A small robot arm stands on this piece, which ties it to the customer's table. The arm's foot is 140 mm square, held by four M8 screws on a 120 mm square that reach 13 mm into your part, and placed by two 6 mm pins at 64 mm either side of centre and 48 mm toward one edge, each sunk 8 mm. Tables have either four M5 threads on a 240 mm circle, on the foot's centre lines, or four M6 threads on a 152 mm square parallel to the foot; no screw head may stand proud. If the arm hits its stop at full speed, it twists the joint with about 1.9 kN m about the vertical. Stay inside a 300 mm circle and under 5 kg. It is used in dry rooms, and we need 1,500 a year.

The outer table pattern sets the diameter: 260 mm leaves 5 mm of metal outside the M5 counterbores. At 30 mm thick that is 4.3 kg in 6061-T6; in steel it would be 12.5 kg. A disc is quickly turned, and the holes are then drilled on the mill.

The M8 threads are 20 mm deep and blind, so the underside stays flat. The twist puts 1.9 kN m / (4 × 85 mm) = 5.6 kN across each foot screw, and 4.0 to 4.4 kN across each table screw.

Friction alone doesn't hold that. Tightened to 6 and 10 N m, an M5 clamps with about 6.5 kN and an M6 with 9 kN, which at a friction of 0.15 hold 1.0 and 1.4 kN. So the plate slips by up to 0.6 mm, until its holes bear on the table screws. If only two of them carry, each M5 takes 7.9 kN; in class 8.8 it shears at about 0.6 × 800 MPa × 14.2 mm² = 6.8 kN, in class 12.9 at 10.4 kN. The table screws must therefore be of class 12.9, and we supply them with the plate. At the foot, M8 screws of class 8.8 hold about 2.7 kN each by friction, and the two pins take the rest, 7.7 kN each, which may bend them. After such a hit the table screws and pins are replaced, and the arm's place on the table is set anew.

Both table patterns get counterbores 8 mm deep, which sink M5 and M6 heads below the top. The M6 counterbores pass the foot's corners with about 4 mm to spare. The pin holes are reamed 0.02 mm under size, so the pins stay in the plate when an arm is lifted off. The table screws' holes and both rims have a 0.5 mm chamfer.

CAD program (CadQuery, mm):

```python
"""Mounting plate."""

import math
import cadquery as cq

LEAD_IN = 0.5
PITCH = {3: 0.5, 4: 0.7, 5: 0.8, 6: 1.0, 8: 1.25, 10: 1.5}
TAP_DRILL = {3: 2.5, 4: 3.3, 5: 4.2, 6: 5.0, 8: 6.8, 10: 8.5}
CLEAR = {3: 3.4, 4: 4.5, 5: 5.5, 6: 6.6, 8: 9.0}
THREAD = dict(foot=20)  # depths of blind threads
DOWEL_GRIP = 0.02


def circle_of(count, d, start=0.0, x=0.0):
    """Points evenly spaced on a circle of diameter d about (x, 0)."""
    turns = [math.radians(start + 360 * k / count) for k in range(count)]
    return [(x + d / 2 * math.cos(a), d / 2 * math.sin(a)) for a in turns]


def corners_of(length, width, x=0.0, y=0.0):
    return [(x + i * length / 2, y + j * width / 2) for i, j in ((1, 1), (-1, 1), (-1, -1), (1, -1))]


PLATE_D, PLATE_T = 260, 30
PLATE_RIM_HOLES, PLATE_BOLT_HOLES, PLATE_CBORE_DEPTH = circle_of(4, 240), corners_of(152, 152), 8
PLATE_RIM_CBORE, PLATE_BOLT_CBORE = 10, 11
FOOT_BOLTS = corners_of(120, 120)
FOOT_DOWELS, DOWEL_D, DOWEL_DEPTH = [(64, 48), (-64, 48)], 6, 8


def tapped(body, m, depth, at):
    """Blind threads, drilled three pitches deeper."""
    top = body.faces(">Z").workplane(origin=(0, 0, 0))
    return top.pushPoints(at).hole(m, depth).pushPoints(at).hole(TAP_DRILL[m], depth + 3 * PITCH[m])


def reamed(body, d, depth, at):
    """Blind reamed holes, drilled a little deeper."""
    top = body.faces(">Z").workplane(origin=(0, 0, 0))
    return top.pushPoints(at).hole(d, depth).pushPoints(at).hole(round(d - 0.2, 1), depth + 0.6)


part = (
    cq.Workplane("XY")
    .circle(PLATE_D / 2)
    .extrude(PLATE_T)
    .faces(">Z")
    .workplane(origin=(0, 0, 0))
    .pushPoints(PLATE_RIM_HOLES)
    .cboreHole(CLEAR[5], PLATE_RIM_CBORE, PLATE_CBORE_DEPTH)
    .pushPoints(PLATE_BOLT_HOLES)
    .cboreHole(CLEAR[6], PLATE_BOLT_CBORE, PLATE_CBORE_DEPTH)
    # the rims of the plate and the mouths of its bolt holes
    .faces("<Z or >Z")
    .edges()
    .chamfer(LEAD_IN)
)
part = tapped(part, 8, THREAD["foot"], FOOT_BOLTS)
part = reamed(part, DOWEL_D - DOWEL_GRIP, DOWEL_DEPTH, FOOT_DOWELS)

result = part
```
